Eight arc magnets in a propeller hub need a ring behind them that closes their magnetic circuit and holds them in place while they are bonded.

Stations are in mm, rising toward the hub's open mouth at 48.8. Together the magnets measure 43 outside and 37 inside, from 27 to 43, with poles alternating. The hub's pocket is 49 in diameter. At the bottom of the space is a flat flange at 26, from which a thin tube, 36.7 outside, runs up inside the magnets. Afterwards the whole space is poured full of epoxy from the mouth, under vacuum.

The magnets pass at most 3.7 N m to the hub. The propeller works in sea water, so plan for damp reaching this part in time. We make 300 hubs a year.

The ring must carry flux from each pole to its neighbours, so it is mild steel and nearly as thick as the pocket allows. Between a 43.1 bore and a 48.5 outside there are 2.7 mm. The bore leaves a 0.05 mm glue line. Nickel plating guards against damp.

A 1 mm ledge at the bottom, 40 mm inside, gives all eight magnets the same height and stays clear of the tube. The ring ends at station 44, 1 mm past the magnets.

Only the first 4 mm fit the pocket closely, at 48.9, and centre the ring. Above that the 48.5 outside leaves a 0.25 mm gap, which the epoxy fills to bond ring and hub. Chamfers ease the ring into the pocket and the magnets into the ring.

It is turned from tube, with outside and magnet seat in one chucking, so the magnets run true.

The model, in FreeCAD:

```python
"""Back iron."""

import FreeCAD as App
import Part
from FreeCAD import Vector

RUN = 0.05
POCKET_D = 49
MAGNET_Z, MAGNET_LENGTH = 27, 16
OUTER_MAGNET_D = (37, 43)
GLUE_LINE = 0.05
IRON_OVERHANG, IRON_PILOT, IRON_D = 1, 4, 48.5
MAGNET_END_Z = MAGNET_Z + MAGNET_LENGTH
IRON_Z, IRON_END_Z = MAGNET_Z - IRON_OVERHANG, MAGNET_END_Z + IRON_OVERHANG

IRON_BORE = OUTER_MAGNET_D[1] + 2 * GLUE_LINE
# Closed half section as (diameter, station), with the chamfers drawn in
BACK_IRON = [
    (POCKET_D - 2 * RUN - 2 * 0.5, IRON_Z),
    (POCKET_D - 2 * RUN, IRON_Z + 0.5),
    (POCKET_D - 2 * RUN, IRON_Z + IRON_PILOT),
    (IRON_D, IRON_Z + IRON_PILOT + 0.5),
    (IRON_D, IRON_END_Z - 0.3),
    (IRON_D - 2 * 0.3, IRON_END_Z),
    (IRON_BORE + 2 * 0.4, IRON_END_Z),
    (IRON_BORE, IRON_END_Z - 0.4),
    (IRON_BORE, MAGNET_Z),
    (OUTER_MAGNET_D[1] - 3, MAGNET_Z),
    (OUTER_MAGNET_D[1] - 3, IRON_Z),
]

points = [Vector(d / 2, 0, z) for d, z in BACK_IRON]
half_section = Part.Face(Part.makePolygon(points + points[:1]))
iron = half_section.revolve(Vector(0, 0, 0), Vector(0, 0, 1), 360)

result = iron
Part.show(result)
```
